- Gives a lamp stand's pole a thread at its foot, so that one bolt can draw the pole into the hub.
- The pole is mild steel tube, 40 mm outside and 37 mm inside. Its end face must sit flat on the hub's floor.
- An M10 x 20 bolt comes up from below through a 2 mm washer and the 6 mm floor, on the pole's axis.
- Load: 32 Nm of bending at the pole's foot. If the bolt alone resists it, over the pole's 20 mm radius, that is 1,600 N of pull.
- The joint to the pole is permanent and must not work loose. Pole and nut are painted together.
- 20,000 a year.

The bolt reaches 20 - 8 = 12 mm into the pole, so a disc 10 mm thick uses its thread fully and lets the end come through. Ten millimetres is also one bolt diameter of thread, ample for 1,600 N.

I turn the disc from mild steel bar, because it has to be welded to a mild steel tube. At 36.6 mm across it drops into the 37 mm bore with 0.2 mm all round. The edge that lies at the pole's end has a 2 mm chamfer. With the bore it forms a groove that takes the weld, so the bead need not stand above the end face and keep the pole off the floor. The M10 thread goes right through. Paint follows welding, with the thread kept clear.

The part in FreeCAD (millimetres):

```python
"""Pole nut, drawn upside down: the chamfered face, at z = 0, lies at the pole's lower end."""

import FreeCAD as App
import Part
from FreeCAD import Vector

POLE_D = 40
POLE_WALL = 1.5
POLE_BORE = POLE_D - 2 * POLE_WALL
POLE_NUT_D, POLE_NUT_H, POLE_NUT_CHAMFER = POLE_BORE - 0.4, 10, 2  # the chamfer takes the weld

body = Part.makeCylinder(POLE_NUT_D / 2, POLE_NUT_H - POLE_NUT_CHAMFER, Vector(0, 0, -POLE_NUT_H))
chamfer = Part.makeCone(
    POLE_NUT_D / 2,
    POLE_NUT_D / 2 - POLE_NUT_CHAMFER,
    POLE_NUT_CHAMFER,
    Vector(0, 0, -POLE_NUT_CHAMFER),
)
hole = Part.makeCylinder(10 / 2, POLE_NUT_H + 2, Vector(0, 0, -POLE_NUT_H - 1))  # M10
nut = body.fuse(chamfer).cut(hole)

result = nut
Part.show(result)
```
